Under a robot vacuum cleaner's front corner turns a brush whose hub we need 200,000 times a year. With heights above the floor, its shaft ends in a hexagon 4.8 mm across flats from 12.3 down to 9.3 mm, tapped for one 2.2 mm screw from below with a head 4.2 mm wide and 1.8 mm high; the belly lies at 9 mm and has a round well there, 28.5 mm across with its ceiling at 12.5 mm. The hub holds six bought nylon tufts, 2.6 mm thick and 63 mm long, each kept by a wire staple that bites into its hole, and their tips must press on the floor; it must pass sills of 7 mm without catching, stand a jam at 0.15 N m, and come off for cleaning.

Sills decide the shape. The hub is a saucer of 26 mm whose rim lies inside the belly's well, with about 1.2 mm all round. Its underside is 6 mm above the floor, and a bevel of 34° rises from there to the belly, so a 7 mm edge meets a ramp.

The tufts' holes slope down by 18° and come out on that bevel. Straight bristles would end more than 9 mm below the floor, so the floor bends them and they press on it.

I choose PP because it is tough enough for staples to bite without cracking it. The hub is moulded blind and the six holes are drilled afterwards; moulding them would take six slanted slides. From above it is cored out to 1.6 mm skins, between ribs 4.2 mm wide that surround the holes.

The hexagon's socket is 2.8 mm deep with 0.12 mm play. The screw's head bears 2.1 mm above the underside, so its 1.8 mm stay inside and don't scrape.

The model, in build123d:

```python
"""Brush hub. A saucer: its rim lies inside the belly, its bevel rides over a step, and its screw's head is sunk."""

import math
from build123d import *

DRAFT = 1
RIB_DRAFT = 0.6
BELLY_Z = 9
SMALL_CLEAR = 2.5
TUFTS = 6
TUFT_ANGLE = 24
BRUSH_HUB_D, BRUSH_HUB_Z, HUB_RAMP, HUB_SKIN = 26, (6, 12.1), 4.5, 1.6
TUFT_D = 2.6
TUFT_ROOT = 5
TUFT_Z = 10
TUFT_TILT = 18
BRUSH_ANGLE = 124
BRUSH_HEX, BRUSH_HEX_Z, BRUSH_SCREW_Z = 4.8, 9.3, 8.1


class via(tuple):
    """A point that the edge between its two neighbours bows through."""


def outline(*points):
    """A closed sketch through points (x, y), or (x, y, corner radius)."""
    corners = [k for k, p in enumerate(points) if not isinstance(p, via)]
    lines = []
    for k, after in zip(corners, corners[1:] + corners[:1]):
        start, between, end = points[k][:2], points[(k + 1) % len(points)], points[after][:2]
        lines.append(Edge.make_three_point_arc(start, tuple(between), end) if isinstance(between, via) else Edge.make_line(start, end))
    with BuildSketch() as sketch:
        make_face(lines)
        for x, y, radius in (p for p in points if len(p) == 3 and p[2]):
            fillet(sketch.vertices().sort_by_distance((x, y, 0))[0], radius)
    return sketch.face()


def rect(x0, x1, y0, y1, radius=0):
    with BuildSketch() as sketch:
        with Locations(((x0 + x1) / 2, (y0 + y1) / 2)):
            if radius:
                RectangleRounded(abs(x1 - x0), abs(y1 - y0), radius)
            else:
                Rectangle(abs(x1 - x0), abs(y1 - y0))
    return sketch.face()


def disc(diameter, at=(0, 0)):
    with BuildSketch() as sketch:
        with Locations(at[:2]):
            Circle(diameter / 2)
    return sketch.face()


def hexagon(across_flats):
    with BuildSketch() as sketch:
        RegularPolygon(across_flats / 2, 6, major_radius=False)
    return sketch.face()


def prisms(faces, z0, z1, draft=DRAFT, on=Plane.XY):
    """Sketches extruded from level z0 to z1; they narrow by the draft on the way."""
    with BuildPart():
        solids = [extrude(face, abs(z1 - z0), dir=(0, 0, 1), taper=draft, mode=Mode.PRIVATE).solid()
                  for face in (faces if isinstance(faces, list) else [faces])]
    return [(s if z1 > z0 else s.mirror(Plane.XY)).moved(on.location * Pos(0, 0, z0)) for s in solids]


def pocket(faces, z0, z1, draft=DRAFT, on=Plane.XY):
    add(prisms(faces, z0, z1, draft, on), mode=Mode.SUBTRACT)


def turned(*profile):
    """A profile (r, z) revolved about the z axis; its seam lies at the rear."""
    with BuildPart() as body:
        revolve(outline(*profile).moved(Plane.YZ.location), Axis.Z)
    return body.part.solid()


def holes(diameter, places, z0, z1, lead=0.3, on=Plane.XY, draft=0):
    """Cored holes from z0 to z1, with a lead-in at z0."""
    r, way = diameter / 2, math.copysign(1, z1 - z0)
    mouth = [(r + lead, z0), (r, z0 + way * lead)] if lead else [(r, z0)]
    pin = turned((0, z0), *mouth, (r - abs(z1 - z0) * slope(draft), z1), (0, z1))
    add([pin.moved(on.location * Pos(*at[:2])) for at in places], mode=Mode.SUBTRACT)


def slope(angle):
    return math.tan(math.radians(angle))


def tuft_turns():
    return [Rot(0, 0, (TUFT_ANGLE - BRUSH_ANGLE) % (360 / TUFTS) + k * 360 / TUFTS) for k in range(TUFTS)]


def tuft_plane(turn=Location()):
    """The floor of a tuft's hole in the hub: z points along the tuft."""
    return Plane(turn * Plane((TUFT_ROOT, 0, TUFT_Z), x_dir=(0, 1, 0), z_dir=(1, 0, -slope(TUFT_TILT))).location)


drilled = True

(low, top), r = BRUSH_HUB_Z, BRUSH_HUB_D / 2
with BuildPart() as hub:
    add(turned((0, top), (r, top), (r - 0.06, BELLY_Z), (r - HUB_RAMP, low, 2), (2.6, low), (2.5, BRUSH_SCREW_Z), (0, BRUSH_SCREW_Z)))
    # cored out from above, between the ribs that take the tufts
    with BuildPart(mode=Mode.SUBTRACT):
        add(turned((4.6, top), (4.7, low + HUB_SKIN), (r - HUB_RAMP - 0.4, low + HUB_SKIN), (r - HUB_SKIN - 0.05, BELLY_Z + 0.8), (r - HUB_SKIN, top)))
        pocket([rect(0, r, -2.1, 2.1).moved(turn) for turn in tuft_turns()], low + 1, top)
    pocket(hexagon(BRUSH_HEX + 0.12), top, BRUSH_HEX_Z, RIB_DRAFT)
    pocket(disc(BRUSH_HEX + 1.1), top, top - 0.5, 45)
    holes(SMALL_CLEAR, [(0, 0)], BRUSH_HEX_Z, low, 0)
    if drilled:
        for turn in tuft_turns():
            add(turned((0, -0.78), (TUFT_D / 2, 0), (TUFT_D / 2, r), (0, r)).moved(tuft_plane(turn).location), mode=Mode.SUBTRACT)

result = hub.part
```
